Inside a conveyor roller, a hexagonal axle slides 12 mm against a spring. This part passes the spring's force and the axle's end stops to the inner ring of a ball bearing, whose inner face is the datum. The ring is 15 mm in bore and 20.4 mm outside; everything beyond that turns. Plastic snap fingers, 15.8 mm across, stick out 2 mm from the datum and must carry nothing.

The axle, 12.83 mm over its corners, carries a clip 18.5 mm in diameter. At one end of the roller the clip rests 30 mm from the datum, with the spring (15.6 mm outside, 7.8 mm solid) fitted to 25 mm in front of it, and must be stopped at 18 mm. The other end has no spring; its clip rests at 18 mm.

One design serves both ends, 200,000 a year. It takes 38 N and the clip's knocks of 0.34 J.

The clip's knocks call for a tough plastic, so this is PA6, injection moulded. The distances settle the length: the spring's floor lies 5 mm from the datum and the brim that stops the clip at 18 mm. That makes a cup 13 mm deep, in which the spring never goes solid.

On the bearing side a hollow foot stands on the inner ring. Its 16.4 mm recess clears the fingers by 0.3 mm all round and 0.5 mm at their tips. A 2.5 mm web separates foot and cup. The outside is 20 mm at most, so it stays off the turning parts, and the 13.1 mm bore slides over the axle's corners.

The mould parts at the spring's floor and draft runs both ways from there. At the brim the wall is still 1.5 mm, and the clip overlaps it by 0.9 mm.

CAD program (FreeCAD, mm):

```python
"""Thrust collar.

The datum, the inner ring's inner face, lies at z = -9 (BEARING_W); the collar runs from there to its brim at z = -27.
Depths are measured from z = 0, the bearing's outer face.
"""

import math

import FreeCAD as App
import Part
from FreeCAD import Vector

FINE_DRAFT = 0.6  # degrees, on foot and cup, inside and out
ROOT_R = 0.5  # moulded corners
BEARING_W = 9
SLEEVE_L = 11
FAR_OUT = 11.5
STROKE = FAR_OUT + 0.5  # the sprung tip goes just under flush
SPRING_FITTED = 25
COLLAR_D, COLLAR_BORE, COLLAR_WEB = 20, 13.1, 2.5
RECESS_D = 16.4  # round the snap fingers on one side and the spring on the other
WEB_AT = SLEEVE_L + 0.5
FLOOR_AT = WEB_AT + COLLAR_WEB
BRIM_AT = FLOOR_AT + SPRING_FITTED - STROKE


def drafted(radius, start, end, taper):
    """Cone from depth start to depth end, narrowing by taper degrees."""
    height = abs(start - end)
    end_radius = radius - height * math.tan(math.radians(taper))
    direction = Vector(0, 0, 1 if start > end else -1)
    return Part.makeCone(radius, end_radius, height, Vector(0, 0, -start), direction)


# foot and cup
foot, cup = [drafted(COLLAR_D / 2, FLOOR_AT, end, FINE_DRAFT) for end in (BEARING_W, BRIM_AT)]
collar = foot.fuse(cup).removeSplitter()
for floor, end in ((WEB_AT, BEARING_W), (FLOOR_AT, BRIM_AT)):
    collar = collar.cut(drafted(RECESS_D / 2, floor, end, -FINE_DRAFT))

roots = [
    e for e in collar.Edges
    if isinstance(e.Curve, Part.Circle) and abs(e.Curve.Radius - RECESS_D / 2) < 1e-4
]
collar = collar.makeFillet(ROOT_R, roots)
collar = collar.cut(
    Part.makeCylinder(COLLAR_BORE / 2, BRIM_AT - BEARING_W, Vector(0, 0, -BRIM_AT))
)

result = collar
Part.show(result)
```
